Under the dust-bag chamber of a cleaning station, air passes down to a blower and a dirt pipe comes up, while the tub around the chamber may hold spilt water. This seal lies between the chamber's flat underside, 101 × 221 mm, and the tub's flat floor, which are screwed together to a gap of 1 mm. From the chamber's centre, with y along its length, the blower's grille is 65 mm across its outermost slots at (0, -26), the pipe is 31 mm across at (28, 81), and 2.9 mm screws pass at (0, -99) and (-25, 97), into bosses 6.4 mm across that stand 1 mm over the tub's floor and set the gap. Inside is up to 25 kPa of suction. Yearly need: 60,000.

It has to stop air and water in a flat 1 mm gap around two large openings. Closed-cell foam does that with little screw force and soaks up no water, and a flat shape can be cut from sheet on a steel-rule die, which is a cheap tool.

The sheet is 1.5 mm thick, so the screws squeeze it by a third. The outline is 100 × 220 mm with 13 mm corners, just inside the chamber's edge, so nothing shows or catches.

The blower's hole is 70 mm, 2.5 mm clear of the grille at the nearest, so that foam is not drawn into the slots; 15 mm of foam is left beside it. The pipe's hole is 29.8 mm, smaller than the pipe, and grips it. There the narrowest land is 7 mm. The screws get 7 mm holes, 0.3 mm a side clear of their bosses, so that no foam is caught on top of these and the gap stays 1 mm.

The model, in FreeCAD:

```python
"""Chamber gasket. Seals round the riser and the blower's intake, against leaks of air and spilt water.

The chamber's centre is at (0, 131) here, and z = 0 is the tub's floor.
"""

import FreeCAD as App
import Part
from FreeCAD import Vector

DECK_FLOOR = 258
TUB_FRONT = 10.5
TUB_BACK = 251.5
MIDDLE_Y = (TUB_FRONT + TUB_BACK) / 2
TANK_HALF_LONG = 111
CHAMBER_HALF = 53
CHAMBER_Z = DECK_FLOOR + 1
BLOWER_AT = (0, 105)
RISER_Y = 212
RISER_D = 31
PORT_X = 28
CHAMBER_SCREWS = [(0, 32), (-25, 228)]


def plate(at, wide, long, thick, r):
    box = Part.makeBox(wide, long, thick, Vector(at[0] - wide / 2, at[1] - long / 2, 0))
    return box.makeFillet(r, [e for e in box.Edges if e.BoundBox.ZLength > thick / 2])


def disc(d, thick, at=(0, 0)):
    return Part.makeCylinder(d / 2, thick + 2, Vector(at[0], at[1], -1))


def chamber_rim(thick, grow=0.0):
    return plate((0, MIDDLE_Y), 2 * (CHAMBER_HALF + grow), 2 * (TANK_HALF_LONG + 2 + grow), thick, 16 + grow)


RISER_AT = (PORT_X, RISER_Y)
thick = CHAMBER_Z - DECK_FLOOR + 0.5

holes = [disc(70, thick, BLOWER_AT), disc(RISER_D - 1.2, thick, RISER_AT), *(disc(7, thick, p) for p in CHAMBER_SCREWS)]

result = chamber_rim(thick, -3).cut(holes)
Part.show(result)
```
